Mount a NEMA 17 stepper motor in line with a ball screw whose bearings stand on the same base. Measure from the motor's axis at its front face, x forward.

Motor: 22 mm pilot, four M3 threads on a 31 mm square, 4.5 mm deep, 330 g, 0.17 N m. The base's milled seat lies 31.5 mm below the axis. It has M5 threads at x = 16 and 30, y = ±21, and holes for 4 mm dowels at x = 23, y = ±21.

A jaw coupling, 20 mm in diameter and 30 mm long, ends 11 mm ahead of the motor's face. The bearing block's screw heads begin at x = 49.7. A moving fork passes at y = ±31. The screw's thrust doesn't reach the motor, so alignment matters more than strength. The motor must go back on line after service. We build 20 a year.

Alignment decides this one. A folded sheet bracket that is 1° off would put the shaft 0.5 mm out over the coupling's 30 mm, so the bracket is milled from solid aluminium, with its face and foot machined square.

The upright is 8 mm thick. It stays 3 mm short of the coupling, and M3 × 12 screws reach 4 mm into the motor's 4.5 mm threads. A 22.05 mm bore with a small lead-in centres the motor on its pilot.

The foot runs 36 mm forward under the coupling and is 6.5 mm thick, far below the coupling's underside at 21.5 mm above the seat. Four M5 screws hold it. Two reamed 4.03 mm holes guide the dowels, which go in from above once the coupling is on the screw, so a motor that has been taken out returns to the same line.

At 56 mm wide it leaves 3 mm to the moving fork on each side. The upper corners are cut off by 5 mm.

CAD program (build123d, mm):

```python
"""Motor bracket."""

import functools
from build123d import *

UP = (0, 0, 1)
REAR = (1, 0, 0)
FAR = (0, 1, 0)
CLEAR = {3: 3.4, 4: 4.5, 5: 5.5, 6: 6.6}
LEAD_IN, PILOT_PLAY = 0.4, 0.05
FOOT_H = 3
BASE_T = 6
DECK = FOOT_H + BASE_T
SKIM = 0.5
SEAT_Z = DECK - SKIM
DOWEL_SLIP = 4.03
AXIS_Z = 40
AXIS_H = AXIS_Z - SEAT_Z
MOTOR_PITCH = 31
MOTOR_PILOT = 22
MOUNT_T, MOUNT_W, MOUNT_TOP, MOUNT_FOOT, MOUNT_FOOT_T = 8, 56, 22, 36, 6.5
MOUNT_SCREWS, MOUNT_PINS = ([(x, y) for x in row for y in (-21, 21)] for row in ((-30, -16), (-23,)))


def grid(a, b=None):
    """The four corners of a hole pattern."""
    return [(u * a / 2, v * (b or a) / 2) for u in (-1, 1) for v in (-1, 1)]


def seat(point, way=UP, x_dir=None):
    """A place whose z axis points the given way."""
    return Plane(origin=point, x_dir=x_dir, z_dir=way).location


def at_x(edges, x):
    return edges.filter_by_position(Axis.X, x - 0.01, x + 0.01)


@functools.cache
def make_motor_bracket():
    """About the middle of the NEMA 17 face. Here x points to the rear, so the brief's forward distances are negative."""
    with BuildPart() as bracket:
        with Locations((0, 0, -AXIS_H)):
            Box(MOUNT_T, MOUNT_W, AXIS_H + MOUNT_TOP, align=(Align.MAX, Align.CENTER, Align.MIN))
            Box(MOUNT_FOOT, MOUNT_W, MOUNT_FOOT_T, align=(Align.MAX, Align.CENTER, Align.MIN))
        chamfer(bracket.edges().filter_by(Axis.X).group_by(Axis.Z)[-1], 5)
        with Locations(seat((0, 0, 0), REAR, FAR)):
            Hole((MOTOR_PILOT + PILOT_PLAY) / 2, MOUNT_T)
            with Locations(grid(MOTOR_PITCH)):
                Hole(CLEAR[3] / 2, MOUNT_T)
        chamfer([e for e in at_x(bracket.edges(), 0).filter_by(GeomType.CIRCLE) if e.radius > 10], LEAD_IN)
        for d, holes in ((CLEAR[5], MOUNT_SCREWS), (DOWEL_SLIP, MOUNT_PINS)):
            with Locations([(x, y, MOUNT_FOOT_T - AXIS_H) for x, y in holes]):
                Hole(d / 2, MOUNT_FOOT_T)
    return bracket.part


result = make_motor_bracket()
```
